This part closes a pipe crawler's gas-filled hull and is the base of its scissor lift.

Datum: the lift's lower rear pivot axis; x forward, z up, y from the middle.
- Hull: flat top at z -30, from x -61 to 291 and 90 mm wide, with a 2 mm sealing cord. M3 threads at y ±41.5, x 286, 216, 164, 112, 60, 8 and -44, and at y ±14, x -54.
- Scissor: a 10 mm pin at the datum; 12 mm bushes that slide from x 167.8 to 272.8 at z 0. The arms fill y ±30.4; the bushes' flanges run outside y ±37.5.
- Lift motor housing: x 16 to 112, M4 screws at x 24 and 104, y ±23.5; leads pass down at x 28.
- M12 x 1.5 cable socket at x -33, y 0.
- An M4 x 6 cap screw in the lid's right side, at x 276, z -26.2.
- Two switches, 5 mm thick, inside, sense a magnet passing at z -16.
- Inside 0.5 bar of gas, outside 10 m of water.
- 60 a year.

Bolted-on rails would put more screws into a pressure wall and leave the pivot and slides to be lined up by hand. I mill plate and rails as one piece from 6061 aluminium, then anodise it.

The plate is 10 mm thick and flat underneath for the cord. The rails are 7 mm thick, between the arms and the bushes' flanges, and rise to z 10. Each has a 12.1 mm slot; its ends are the lift's hard stops. The 10 mm pivot hole is reamed through both rails in one pass, so the pin runs true. A shallow counterbore on the right sinks its head.

Sixteen M3 heads lie 3 mm deep, fourteen of them in the narrow strips along the sides. A pocket 6 mm deep underneath holds the switches and leaves 4 mm of aluminium, through which the magnet works. The housing's M4 threads are blind, so they can't leak. A ring groove surrounds the leads' hole.

CAD program (build123d, mm):

```python
"""Lid."""

import math
from typing import NamedTuple
from build123d import *

Y = Vector(0, 1, 0)
Z = Vector(0, 0, 1)
BOTH = (-1, 1)
COARSE = {2: 0.4, 2.5: 0.45, 3: 0.5, 4: 0.7, 5: 0.8, 6: 1, 8: 1.25}
CLEARANCE = {2: 2.4, 2.5: 2.9, 3: 3.4, 4: 4.5, 5: 5.5, 8: 8.4}
CAP_HEAD = {2: 3.8, 2.5: 4.5, 3: 5.5, 4: 7, 5: 8.5}
SUNK_HEAD = 2.24  # ISO 10642 head, in diameters
GROOVE = {1: (1.3, 0.8), 1.5: (2, 1.2), 2: (2.7, 1.5)}  # cord: groove width and depth


class Bore(NamedTuple):
    """A hole from its mouth, or from the seat of its screw's head."""
    at: tuple
    way: Vector
    d: float
    depth: float
    kind: str = "drill"  # drill, ream, tap, or seat: flat-bottomed and fine-bored
    through: bool = True
    well: tuple = None  # counterbore above the seat: diameter, height
    sink: float = 0  # diameter of the countersink or lead-in
    pitch: float = 0

    @property
    def core(self):
        return round({"tap": self.d - self.pitch, "ream": round(self.d - 0.2, 1)}.get(self.kind, self.d) + 0.001, 2 if self.d < 3 else 1)

    @property
    def drilled(self):
        return self.depth + {"tap": 2 * self.pitch, "ream": 0.6}.get(self.kind, 0) * (not self.through)


def tapped(spots, way, d, depth, through=False, pitch=0, well=None):
    return [Bore(at, way, d, depth, "tap", through, well, 0, pitch or COARSE[d]) for at in spots]


def cleared(spots, way, d, depth, well=0, sunk=False):
    return [Bore(at, way, CLEARANCE[d], depth, well=(CAP_HEAD[d] + 0.5, well) if well else None, sink=SUNK_HEAD * d * sunk) for at in spots]


def reamed(spots, way, d, depth, through=True):
    return [Bore(at, way, d, depth, "ream", through, sink=d + 0.6) for at in spots]


DRIVE_X, DRIVE_Z = -100, 187
PIVOT_X, BASE_Z, DECK_Z = -345, 244, 286  # the lift's lower and upper rear pivots
LIFT_STROKE = 105
BAR_T = 10
BAR_Z = 150
HULL_X, HULL_Y, HULL_Z = (-306, 46), 45, (BAR_Z + BAR_T / 2 - DRIVE_Z, 27)
ROOM_R = 8.5
LID_SCREWS = [(x, s * 41.5) for x in [41] + [-29 - 52 * k for k in range(6)] for s in BOTH] + [(-299, s * 14) for s in BOTH]
ARM_L = 276
FOLDED = DECK_Z - BASE_Z
SPAN = math.sqrt(ARM_L ** 2 - FOLDED ** 2)
RAIL_Y = (30.5, 37.5)
SLOT_W = 12.1
PIVOT_SEAT = RAIL_Y[1] - 1.7
LID_SHIFT = DRIVE_X - PIVOT_X
LID_Z, LID_EDGE = (DRIVE_Z + HULL_Z[1] - BASE_Z, -20), 3
RAIL_X, RAIL_TOP = (-30, 285), 10
LID_POCKET_X, LID_POCKET_Y, LID_POCKET_Z = (118, 277), 28, -24
CASE_WIRE_X = 28
CASE_SEAL = 17.5
WIRE_BUSH = (10, 12, 12)  # lines the leads' way through lid and housing, and passes their plug
CASE_SCREWS = [(x, s * 23.5) for x in (24, 104) for s in BOTH]
LID_SOCKET_X = -33
LID_SIDE_TAP = tapped([(276, -HULL_Y, -26.2)], Y, 4, 7.5)
LID_SCREW_HOLES = cleared([(x + LID_SHIFT, y, LID_Z[1] - LID_EDGE) for x, y in LID_SCREWS], -Z, 3, LID_Z[1] - LID_Z[0] - LID_EDGE, well=LID_EDGE)
PIVOT_BORE = [Bore((0, -PIVOT_SEAT, 0), Y, 10, PIVOT_SEAT + RAIL_Y[1], "ream", well=(13.5, RAIL_Y[1] - PIVOT_SEAT))]
LID_HOLES = [*LID_SCREW_HOLES, *PIVOT_BORE, *LID_SIDE_TAP, *tapped([(x, y, LID_Z[1]) for x, y in CASE_SCREWS], -Z, 4, 6.6),
             *tapped([(LID_SOCKET_X, 0, LID_Z[1])], -Z, 12, LID_Z[1] - LID_Z[0], True, 1.5),
             *reamed([(CASE_WIRE_X, 0, LID_Z[0])], Z, WIRE_BUSH[1], LID_Z[1] - LID_Z[0])]


def block(xs, ys, zs, mode=Mode.ADD):
    """A box between limits; one number stands for plus and minus that much."""
    spans = [v if isinstance(v, tuple) else (-v, v) for v in (xs, ys, zs)]
    with Locations(tuple(sum(v) / 2 for v in spans)):
        Box(*(abs(v[1] - v[0]) for v in spans), mode=mode)


def pocket(plane, xs, half, radius, depth):
    with BuildSketch(plane, mode=Mode.PRIVATE) as sketch:
        with Locations((sum(xs) / 2, 0)):
            RectangleRounded(xs[1] - xs[0], 2 * half, radius)
    extrude(sketch.sketch, amount=depth, mode=Mode.SUBTRACT)


def seal_groove(plane, path, cord, depth=0):
    """A groove under the plane, along a rounded rectangle or a circle."""
    width, depth = GROOVE[cord][0], depth or GROOVE[cord][1]
    with BuildSketch(plane, mode=Mode.PRIVATE) as sketch:
        for grow, mode in ((width, Mode.ADD), (-width, Mode.SUBTRACT)):
            if isinstance(path, tuple):
                RectangleRounded(path[0] + grow, path[1] + grow, path[2] + grow / 2, mode=mode)
            else:
                Circle((path + grow) / 2, mode=mode)
    extrude(sketch.sketch, amount=-depth, mode=Mode.SUBTRACT)


def drill(holes):
    cutters = []
    for h in holes:
        section = [(0, -h.well[1]), (h.well[0], -h.well[1]), (h.well[0], 0)] if h.well else [(0, 0)]
        section += [(h.sink, 0), (h.d, (h.sink - h.d) / 2)] if h.sink else [(h.d, 0)]
        section += [(h.d, h.depth)] + [(h.core, h.depth), (h.core, h.drilled)] * (h.drilled > h.depth)
        section += [(0, h.drilled + 0.3 * h.core * (not h.through and h.kind != "seat"))]
        half = Face(Wire.make_polygon([(d / 2, 0, z) for d, z in section]))
        cutters.append(Plane(h.at, z_dir=h.way) * Solid.revolve(half, 360, Axis.Z))
    add(cutters, mode=Mode.SUBTRACT)


def slide_slot():
    with BuildSketch(Plane.XZ, mode=Mode.PRIVATE) as slot:
        with Locations((SPAN - LIFT_STROKE / 2, 0)):
            SlotCenterToCenter(LIFT_STROKE, SLOT_W)
    extrude(slot.sketch, amount=RAIL_Y[1], both=True, mode=Mode.SUBTRACT)


with BuildPart() as lid:
    block((HULL_X[0] + LID_SHIFT, HULL_X[1] + LID_SHIFT), HULL_Y, LID_Z)
    fillet(lid.edges().filter_by(Axis.Z).group_by(Axis.X)[0], 6)
    chamfer(lid.edges().group_by(Axis.Z)[-1].sort_by(Axis.X)[:-1], LID_EDGE - 0.5)
    for s in BOTH:
        block(RAIL_X, (s * RAIL_Y[0], s * RAIL_Y[1]), (LID_Z[1], RAIL_TOP))
    slide_slot()
    pocket(Plane.XY.offset(LID_Z[0]), LID_POCKET_X, LID_POCKET_Y, ROOM_R, LID_POCKET_Z - LID_Z[0])
    seal_groove(Plane((CASE_WIRE_X, 0, LID_Z[1])), CASE_SEAL, 1.5)
    drill(LID_HOLES)

result = lid.part
```
